Along each side of a filling machine's deck runs a low, see-through barrier. It keeps loose vials and cloths from sliding under the moving table. It isn't a rail to lean on. We need 400 a year.

Datum: the deck's surface and the outer faces of two steel corner posts, which stand 570 apart. Each post has M4 threads 17 in from its corner, at heights of 15 and 51. Panes 5 thick close the front and rear. They lie on the outside of the same posts, and their cut ends should be hidden.

The deck ends 6 outside the posts' side faces. A column stands 4 inside them, partway along. The table's side stays 76 away. Expect temperature swings of 30 K between store and bench, and daily wiping with water and mild detergent.

It has to be clear and survive knocks, so I take 5 mm polycarbonate sheet, routed to a plain strip. Glass would splinter near the vials. Five millimetres stay within the 6 to the deck's edge; only the screw heads stand about 1 mm beyond it.

The strip is 580 long: the posts' 570 and 5 more at each end, which covers the ends of the front and rear panes. It is 67 high, 16 above the upper screws.

Four 5 mm holes take M4 button screws, 536 apart. Against the steel deck the strip grows by (65 − 16) × 10⁻⁶ × 536 × 30 = 0.8 mm, and the holes allow 1.

It is limp between the posts. An outward push of 10 N in the middle bows it by about 20 mm; inward, it meets the column after 4. That will do for vials and cloths.

The part in build123d (millimetres):

```python
"""Side guard, drawn lying flat. Origin: midway between the posts, on the deck and in the plane of their side faces; y points up, z outward."""

from functools import cache
from build123d import *

GUARD_T = 5
GUARD_H = 67
GUARD_YS = (7, 577)
GUARD_SCREW_ZS = (15, 51)
GUARD_HOLE = 5
POST_SCREW = 17
PZ = (0, 0, 1)
SIDES = (-1, 1)


def on(way, points):
    """Places at the points, their z toward way."""
    return [Plane(origin=point, z_dir=way).location for point in points]


def outline(points, radius=0):
    """A sketch through the points, its corners rounded."""
    turn = sum(a[0] * b[1] - a[1] * b[0] for a, b in zip(points, [*points[1:], points[0]]))
    with BuildSketch() as sketch:
        Polygon(*(points if turn > 0 else points[::-1]), align=None)
        if radius:
            fillet(sketch.vertices(), radius)
    return sketch.sketch


@cache
def turned(*profile):
    """A body about z from its (radius, z) outline."""
    with BuildPart() as body:
        revolve(Plane.XZ * outline(profile), Axis.Z)
    return body.part


def hole(way, points, *steps):
    """Holes whose mouths look toward way; steps: (diameter, depth) from the mouth inward."""
    profile = [(0, 0), *((d / 2, -depth) for d, depth in steps)]
    with Locations(*on(way, points)):
        add(turned(*profile, *([(0, profile[-1][1])] if profile[-1][0] else [])), mode=Mode.SUBTRACT)


def drill(way, points, d, depth):
    hole(way, points, (d, 0), (d, depth))


def guard(length, screws_apart):
    with BuildPart() as pane:
        Box(length, GUARD_H, GUARD_T, align=(Align.CENTER, Align.MIN, Align.MIN))
        drill(PZ, [(s * screws_apart / 2, y, GUARD_T) for s in SIDES for y in GUARD_SCREW_ZS], GUARD_HOLE, GUARD_T)
    return pane.part


inside = GUARD_YS[1] - GUARD_YS[0]

result = guard(inside + 2 * GUARD_T, inside - 2 * POST_SCREW)
```
